The cap closes the top of an outrunner motor's bell and drives the propeller with up to 1.7 N m at 8,000 rpm. Heights are from the motor's foot: it is pressed on an 8.03 mm shaft from 40 to 53 mm, above a collar; a steel ring of 50.8 mm bore and 55 mm outside, which ends at 33.5 mm, is glued to it; and fourteen magnets inside that ring, each 20 degrees wide and 1.5 mm thick, end at 30.5 mm and need even spacing. The stator below is 47 mm across, its windings reach 35 mm and the fixed hub 39 mm. A nut presses the propeller's 23 mm plastic hub down on the cap at 54 mm, where it must not slip. The windings need air, and the bell has to be balanced; 4,000 caps are made a year.

Spacing the magnets can be the cap's own job. Its spigot, 50.77 mm across, enters the ring and ends in fourteen teeth, which reach 4 mm down between the magnets and leave each 0.4 degrees of play.

The cap is turned from 7075-T6, then milled and anodised. Six windows between 3.5 mm spokes let air through. At 1.7 N m a spoke carries 12 N at its outer end, about 13 MPa at the boss.

A 20 mm boss lifts the propeller 8 mm above the crown. Twelve grooves, 0.4 mm deep, divide its seat into lands that grip the plastic hub. The 0.03 mm press on the shaft squeezes a 6 mm wall of boss. The rim is bored out to a 1.2 mm wall, which saves mass and leaves a place for balancing putty.

The model, in CadQuery:

```python
"""Bell cap."""

import math
import cadquery as cq

BEARING_D = 8
POLES = 14
MAGNET_ANGLE = 20
BELL_D = 55
RING_ID = 50.8
Z_RIM = 33.5
SPIGOT_D = RING_ID - 0.03  # glued in the ring
Z_TEETH, MAGNET_PLAY = 26.5, 0.4  # teeth of the spigot space the magnets, with so many degrees of play
Z_SPIGOT, CAP_BORE, Z_CAP_FLOOR, Z_CAP_EDGE, Z_CAP_CROWN = 30.5, 48.4, 40, 43, 46
CAP_RELIEF_D, Z_CAP_RELIEF = 52.6, 35  # above the spigot the rim is bored out, which also holds balancing putty
CAP_CHAMFER, CAP_LAND_D, BOSS_D, Z_SEAT = 1.5, 50, 20, 54
SPOKES, SPOKE_W, VENT_R0, VENT_R1, VENT_CORNER, VENT_CHAMFER = 6, 3.5, 11.5, 24, 2.5, 0.5
SERRATIONS, SERRATION_DEPTH = 12, 0.4  # grooves in the seat; the lands between them grip the propeller's hub


def polar(radius, angle):
    return radius * math.cos(math.radians(angle)), radius * math.sin(math.radians(angle))


def cap_vents():
    height = Z_SEAT - Z_CAP_FLOOR
    vents = cq.Workplane("XY", origin=(0, 0, Z_CAP_FLOOR)).circle(VENT_R1).circle(VENT_R0).extrude(height)
    spoke = cq.Workplane("XY", origin=(VENT_R1 / 2 + 1, 0, Z_CAP_FLOOR)).rect(VENT_R1, SPOKE_W).extrude(height)
    for i in range(SPOKES):
        vents = vents.cut(spoke.rotate((0, 0, 0), (0, 0, 1), i * 360 / SPOKES))
    return vents.edges("|Z").fillet(VENT_CORNER)


bore, spigot, rim, boss = BEARING_D / 2, SPIGOT_D / 2, BELL_D / 2, BOSS_D / 2
cap = (
    cq.Workplane("XZ")
    .polyline([(bore, Z_CAP_FLOOR + 0.3), (bore + 0.3, Z_CAP_FLOOR), (CAP_RELIEF_D / 2, Z_CAP_FLOOR), (CAP_RELIEF_D / 2, Z_CAP_RELIEF),
               (CAP_BORE / 2, Z_CAP_RELIEF), (CAP_BORE / 2, Z_TEETH), (spigot - 0.4, Z_TEETH), (spigot, Z_TEETH + 0.4),
               (spigot, Z_RIM), (rim, Z_RIM), (rim, Z_CAP_EDGE - CAP_CHAMFER), (rim - CAP_CHAMFER, Z_CAP_EDGE), (CAP_LAND_D / 2, Z_CAP_EDGE),
               (boss, Z_CAP_CROWN), (boss, Z_SEAT - 0.5), (boss - 0.5, Z_SEAT), (bore, Z_SEAT)])
    .close()
    .revolve(360, (0, 0, 0), (0, 1, 0))
    .cut(cap_vents())
)
crown = cap.faces("%CONE").sort(lambda face: face.Area())[-1]
cap = crown.edges().filter(
    lambda edge: all(boss + 1 < math.hypot(v.X, v.Y) < VENT_R1 + 0.1 for v in edge.Vertices())
).chamfer(VENT_CHAMFER)

magnet = (
    cq.Workplane("XY", origin=(0, 0, Z_TEETH))
    .polyline([(0, 0), polar(BELL_D, -MAGNET_PLAY / 2), polar(BELL_D, MAGNET_ANGLE + MAGNET_PLAY / 2)])
    .close()
    .extrude(Z_SPIGOT - Z_TEETH)
)
for i in range(POLES):
    cap = cap.cut(magnet.rotate((0, 0, 0), (0, 0, 1), i * 360 / POLES))

groove = (
    cq.Workplane("XY")
    .box(boss, SERRATION_DEPTH * math.sqrt(2), SERRATION_DEPTH * math.sqrt(2))
    .rotate((0, 0, 0), (1, 0, 0), 45)
    .translate((boss / 2 + 1, 0, Z_SEAT))
)
for i in range(SERRATIONS):
    cap = cap.cut(groove.rotate((0, 0, 0), (0, 0, 1), i * 360 / SERRATIONS))

result = cap
```
